A belt turns this wheel, which drives a shaker's crank at up to 800 rpm. The crank pin swings a platform, and the wheel must balance it. Datum: the belt's mid-plane is z = 0, on the shaft axis; the pin lies toward −y.

- Belt: Y-section V-belt to ISO 4183, pitch diameter 100 mm.
- Shaft: 16.03 mm diameter above a 19.5 mm collar whose face is at z = 8. A 5 mm wide key toward +x reaches 10 mm from the axis, between z = 8.5 and 18.5.
- Torque 0.18 N m.
- Balance: 6.5 kg mm toward +y, within 5%.
- Room: radius 58 mm, z from −8 to 19.4. A fixed boss 39 mm across, with screw heads up to z = 6.6, stands in the middle underneath.
- Dry, inside a closed cover.
- 3,000 a year.

The balance decides the material: 6.5 kg mm has to fit into a wheel little larger than its belt. Cast iron is dense enough, and sand casting forms wheel and counterweight together.

The +y half is solid from 23 to 41 mm radius, 14.5 mm deep, and a half-ring out to 49 mm stands 5 mm above the deck. Together that is about 0.91 × 10⁶ mm⁴ × 7.2 × 10⁻⁶ kg/mm³ = 6.6 kg mm. The other half is hollowed out to a 4 mm web, because metal there would work against the weight.

A central hollow of about 23 mm radius lets the wheel sit down over the fixed boss, with about 2 mm above its screw heads. The hub runs from z = 8 to 18 and its 16 mm bore is pressed on over the key. Casting leaves stock on rim and hub. The groove, at 36°, is turned and the keyway broached.

The part in CadQuery (millimetres):

```python
"""Flywheel pulley."""

from math import radians, tan
import cadquery as cq

CAST_DRAFT = 2
CAST_R = 2
SHOULDER_Z = 38
SHAFT_D = 16
KEY_W = 5
KEYWAY = (5, 10.3)
LEAD_IN = 0.4
SHAFT_COLLAR = (2, 4)
BELT_Z, BELT_W, GROOVE_OUT, GROOVE_IN = 34, 5.3, 1.6, 4.7  # ISO 4183 grooves for a Y-section V-belt
WHEEL_D = 100
GROOVE_ANGLE = 36
WHEEL_RIM, WHEEL_WEB, WHEEL_INSIDE_D, WHEEL_HUB_D, WHEEL_NOSE_D = (-5.5, 13), 9, 82, 32, 22
WHEEL_HUB = (SHOULDER_Z + SHAFT_COLLAR[1] - BELT_Z, 18)
WEIGHT_R, WEIGHT_OUT_R = 23, 49  # the counterweight balances 3.3 kg on the crank pin's 2 mm throw: most of the fully loaded platform


def lean(height, angle):
    return height * tan(radians(angle))


def vee(d, out, inward):
    """The belt's or groove's section about the pitch diameter d, as (r, z)."""
    wide, narrow = BELT_W / 2 + lean(out, GROOVE_ANGLE / 2), BELT_W / 2 - lean(inward, GROOVE_ANGLE / 2)
    return [(d / 2 - inward, -narrow), (d / 2 + out, -wide), (d / 2 + out, wide), (d / 2 - inward, narrow)]


def half_disc(outer_r, hub_r):
    """A half disc toward +y joined to a full hub disc, with rounded corners."""
    return (
        cq.Sketch()
        .arc((outer_r, 0), (0, outer_r), (-outer_r, 0))
        .segment((-outer_r, 0), (-hub_r, 0))
        .arc((-hub_r, 0), (0, -hub_r), (hub_r, 0))
        .segment((hub_r, 0), (outer_r, 0))
        .assemble()
        .vertices()
        .fillet(4)
        .reset()
    )


def flywheel_casting():
    """z = 0 is the belt's plane; the counterweight lies toward +y, opposite the crank pin"""
    r, inside = WHEEL_D / 2 + GROOVE_OUT, WHEEL_INSIDE_D / 2
    low, top = WHEEL_RIM
    disc = cq.Workplane("XY", origin=(0, 0, low)).circle(r).extrude(top - low)
    weight = (
        cq.Workplane("XY", origin=(0, 0, top))
        .placeSketch(half_disc(WEIGHT_OUT_R, WHEEL_HUB_D / 2))
        .extrude(WHEEL_HUB[1] - top, taper=CAST_DRAFT)
    )
    # the foot of the counterweight and hub, inside the rim's edge
    foot = cq.selectors.BoxSelector((-50, -50, top - 0.5), (50, 50, top + 0.5), boundingbox=True)
    body = disc.union(weight).edges(foot).fillet(CAST_R)
    hollow = (
        cq.Workplane("XY", origin=(0, 0, low))
        .placeSketch(half_disc(inside, WEIGHT_R))
        .extrude(WHEEL_WEB - low, taper=CAST_DRAFT)
        .faces(">Z")
        .edges()
        .fillet(CAST_R)
        .rotate((0, 0, 0), (0, 0, 1), 180)
    )
    nose = WHEEL_WEB - WHEEL_HUB[0]
    boss = cq.Solid.makeCone(WHEEL_NOSE_D / 2, WHEEL_NOSE_D / 2 + nose, nose, pnt=cq.Vector(0, 0, WHEEL_HUB[0]))
    return body.cut(hollow).union(cq.Workplane(obj=boss))


groove = (
    cq.Workplane("XZ")
    .polyline(vee(WHEEL_D, GROOVE_OUT + 1, GROOVE_IN))
    .close()
    .revolve(360, (0, 0, 0), (0, 1, 0))
)
bore = cq.Workplane("XY").circle(SHAFT_D / 2).extrude(2 * WHEEL_HUB[1], both=True)
lead_in = cq.Solid.makeCone(SHAFT_D / 2 + LEAD_IN, SHAFT_D / 2, LEAD_IN, pnt=cq.Vector(0, 0, WHEEL_HUB[0]))
keyway = cq.Workplane("XY").box(KEYWAY[1], KEY_W, WHEEL_HUB[1], centered=(False, True, False))

result = flywheel_casting().cut(groove).cut(bore).cut(cq.Workplane(obj=lead_in)).cut(keyway)
```
